Each time a vehicle backs onto its charger, a sprung contact meets this part, which passes the current on to a cable.

- Current: 15 A at 48 V, for up to two hours.
- The charger's contact presses with 50 N, and may land 15 mm to either side of the centre and 8 mm above or below it.
- A second one sits 52 mm away, centre to centre, side by side; at least 10 mm must stay free between them.
- It lies in an insulating block and must stand 2 to 3 mm proud of its front.
- Behind its centre is a copper sleeve, 10 mm outside, with an M5 countersunk screw through it.
- No screw head may catch the contact.
- 400 a year.

The landing error asks for at least 30 × 16 mm. I make the pad 40 × 24 mm, which leaves 5 mm and 4 mm at the edges for the contact's own width, and 12 mm between neighbours.

Copper carries 15 A here with hardly any heat, and it meets the copper sleeve without a second metal in the joint.

The thickness is 5 mm. Half sits in the block, which keeps the pad from turning, and half stands proud. It also has room for the countersink, which is 11.2 mm wide and 2.85 mm deep, so the screw's head ends flush and over 2 mm of straight hole remain beneath it.

The outline is laser-cut from plate with 3 mm corners. They round the outline only: the front edge stands 2.5 mm proud and square, and would catch a contact that slid on from the side. A contact up to 10 mm wide and 8 mm high, with its own corners rounded by at least 3 mm, always lands within the face, so it doesn't cross that edge. The one hole is 5.5 mm, drilled and countersunk afterwards. Tumbling comes last: it breaks the edges by 0.3 mm and takes off the burrs, also the one behind the hole, where the sleeve seats.

The part in build123d (millimetres):

```python
"""Charge pad."""

from build123d import *

CHARGE_PAD = (40, 24, 5)
CLEAR = {3: 3.4, 4: 4.5, 5: 5.5, 6: 6.6, 8: 9, 10: 11}
COUNTERSINK = 2.24


def make_plate(size, corner, holes=(), hole=0):
    """A flat plate with round corners and one size of hole."""
    with BuildPart() as plate:
        with BuildSketch():
            RectangleRounded(*size[:2], corner)
            if holes:
                with Locations(*holes):
                    Circle(hole / 2, mode=Mode.SUBTRACT)
        extrude(amount=size[2])
    return plate.part


with BuildPart() as pad:
    add(make_plate(CHARGE_PAD, 3))
    with Locations((0, 0, CHARGE_PAD[2])):
        CounterSinkHole(CLEAR[5] / 2, COUNTERSINK * 2.5, counter_sink_angle=90)

result = pad.part
```
